- Job: a one-way valve under the tub of a pool cleaner. It stays shut while the pump draws water out of the tub, and lets the tub drain when the robot is lifted out.
- Seat: the flat underside of the tub, with four openings of 48 x 9 mm. Their centres lie at x = ±28 and ±84 mm, 11 mm behind a line of three fixing points.
- Fixing points: x = -80, 0 and 80 mm on that line. Each is a 6 mm spacer, 1.3 mm high, under a 12 mm washer.
- Load: up to 90 mm of water from above when lifted; light suction from above in use.
- Room: 18 mm from the seat to the pool floor.
- Chlorinated water, sand, sun at times.
- 20,000 a year.

One soft strip can cover all four openings and be its own hinge, so there is no pin for sand to jam. I cut it from 1.5 mm EPDM sheet, which stands chlorine. A flat outline needs only a cutting die.

The strip is 230 mm long, which laps the outer openings by 7 mm at each end. It runs 19 mm back from the fixing line and so laps their rear edges by 3.5 mm. Suction pulls these margins against the tub. Ahead of the line it reaches 6.5 mm, just enough to fill the space under the washers.

The three holes are 6.3 mm and pass over the 6 mm spacers. Since the rubber is 1.5 mm and the spacers 1.3 mm, the washers pinch it by about 15% and no more, however hard the screws are driven. Behind the washers 13 mm stays free to bend down under the water's weight. The corners have a 3 mm radius.

The part in FreeCAD (millimetres):

```python
"""Drain flap. Suction holds it shut; it lets the water out when the robot is lifted"""

import FreeCAD as App
import Part
from FreeCAD import Vector

SPACER_D = 6
BELLY_SCREWS_X = (-80, 0, 80)
FLAP_T = 1.5
DRAIN_FLAP = (230, -6.5, 19, 3, [(x, 0) for x in BELLY_SCREWS_X])  # length, edges, corner radius, holes


def flap(length, y0, y1, r, holes):
    part = Part.makeBox(length, y1 - y0, FLAP_T, Vector(-length / 2, y0, 0))
    corners = [e for e in part.Edges if e.BoundBox.ZLength > FLAP_T / 2]
    part = part.makeFillet(r, corners)
    return part.cut([Part.makeCylinder((SPACER_D + 0.3) / 2, FLAP_T + 2, Vector(x, y, -1)) for x, y in holes])


result = flap(*DRAIN_FLAP)
Part.show(result)
```
